Under each end of a spraying drone's frame, a bar holds the ends of two landing legs. Datum: the legs' common axis, at the bar's middle; x along it, z up, in mm.

- Above: a beam 28 wide and 128 long with a flat underside at z = 37. Its lower edges are rounded by 2.
- Legs: tubes of 30 diameter, each bent to a hoop whose other end sits in a second such bar, entering from both sides as far as x = ±66, each with a level M5 cross bolt at x = ±101. They must sit without play and come out for repair.
- Two upright M6 bolts at x = ±54 hang the bar from the beam. A spacer tube 11 across on each bolt bears on the beam and takes the bolt's pull.
- Each leg has two feet, one by each of its bars. The one by this bar stands at x = ±230, 99 to one side of the axis, and pushes up with 515 N in a hard landing.
- Mud and wash water.
- 10,000 a year.

Everything here runs along one axis, so one extruded section in 6063-T6 does the work; sawing to 236 mm and drilling finish it.

The lower part is a ring with a 30.2 mm bore, slit at the top. Two upright walls rise from it to the beam. M5 bolts through these walls at x = ±101, 21.5 mm above the axis, draw the slit shut on the legs, which takes out the play. With these loosened and the cross bolts out, at both of its bars, a bent leg comes free.

The walls are 2.5 mm thick but end in 4.5 mm lands. The beam is flat only to 12 mm from its middle, so a plain wall would bear on 0.5 mm at most; the land bears on about 2 mm.

Tightening the M6 bolts would squash a slit section. The spacers therefore stand on a 12 mm flat in the bore's floor and pass up through 11.5 mm holes, so the pull goes straight to the beam.

The part in OpenSCAD (millimetres):

```openscad
// Crossbar. A slit profile under each cross beam, which clamps the legs' ends.

$fn = 96;

CLEAR_5 = 5.5;
CLEAR_6 = 6.6;
BEAM_W = 28;
BEAM_H = 64;
CROSS_BOLT_X = 54;
LEG_D = 30;
LEG_Z = -69;
CROSSBAR_END = 118;
CROSSBAR_HALF = 17.5;
LEG_BOLT_X = 101;
PINCH_Z = 21.5;
// each wall's land under the beam, and the flat for the spacers
CROSSBAR_WALL = 2.5;
CROSSBAR_LAND = 4.5;
SPACER_SEAT_W = 12;

FRAME_TOP = BEAM_H / 2;
SPACER_D = 11;
CROSSBAR_TOP = -FRAME_TOP - LEG_Z;
CROSSBAR_BORE_R = LEG_D / 2 + 0.1;
eps = 0.5;

function unit(v) = v / norm(v);

// The arc that rounds corner p, between its neighbours a and b.
function arc(a, p, b, r) =
    let (
        u = unit(a - p),
        v = unit(b - p),
        h = acos(u * v) / 2,
        c = p + unit(u + v) * r / sin(h),
        from = p + u * r / tan(h) - c,
        start = atan2(from[1], from[0]),
        turn = sign(v[0] * u[1] - v[1] * u[0]) * (180 - 2 * h),
        n = max(2, ceil($fn * abs(turn) / 360))
    )
    [for (i = [0:n]) c + r * [cos(start + turn * i / n), sin(start + turn * i / n)]];

// An outline from its right half, which runs upward.
function both_sides(half) =
    concat(half, [for (i = [len(half) - 1:-1:0]) [-half[i][0], half[i][1], half[i][2]]]);

// A polygon; a corner's third number is its own radius.
module figure(corners) {
    n = len(corners);
    xy = [for (c = corners) [c[0], c[1]]];
    polygon([for (i = [0:n - 1])
        each arc(xy[(i + n - 1) % n], xy[i], xy[(i + 1) % n], corners[i][2])]);
}

module crossbar_section() {
    half = CROSSBAR_HALF;
    wall = BEAM_W / 2;
    top = CROSSBAR_TOP;
    land = wall - CROSSBAR_LAND;
    inside = wall - CROSSBAR_WALL;
    difference() {
        figure(both_sides([
            [7.5, -half, 2],
            [half, -7.5, 2],
            [half, 7.5, 2],
            [wall, 12, 2],
            [wall, top, 0.5],
            [land, top, 0.5],
            [land, top - 2.5, 1],
            [inside, top - 6, 2],
            [inside, 14.5, 1],
            [6, half, 2]
        ]));
        circle(CROSSBAR_BORE_R);
        translate([-SPACER_SEAT_W / 2, -CROSSBAR_BORE_R])
            offset(r = 0.4) offset(delta = -0.4)
                square([SPACER_SEAT_W, CROSSBAR_BORE_R]);
        translate([0, half])
            square([7, 10], center = true);
    }
}

module crossbar_bores() {
    for (s = [-1, 1]) {
        translate([s * CROSS_BOLT_X, 0, -CROSSBAR_HALF - eps])
            cylinder(d = CLEAR_6, h = CROSSBAR_WALL + 1 + eps);
        translate([s * CROSS_BOLT_X, 0, CROSSBAR_HALF - 5])
            cylinder(d = SPACER_D + 0.5, h = 5 + eps);
        translate([s * LEG_BOLT_X, 0, 0])
            rotate([90, 0, 0])
                cylinder(d = CLEAR_5, h = 2 * (CROSSBAR_HALF + eps), center = true);
        translate([s * LEG_BOLT_X, 0, PINCH_Z])
            rotate([90, 0, 0])
                cylinder(d = CLEAR_5, h = BEAM_W + 2 * eps, center = true);
    }
}

difference() {
    rotate([90, 0, 90])
        linear_extrude(height = 2 * CROSSBAR_END, center = true)
            crossbar_section();
    crossbar_bores();
}
```
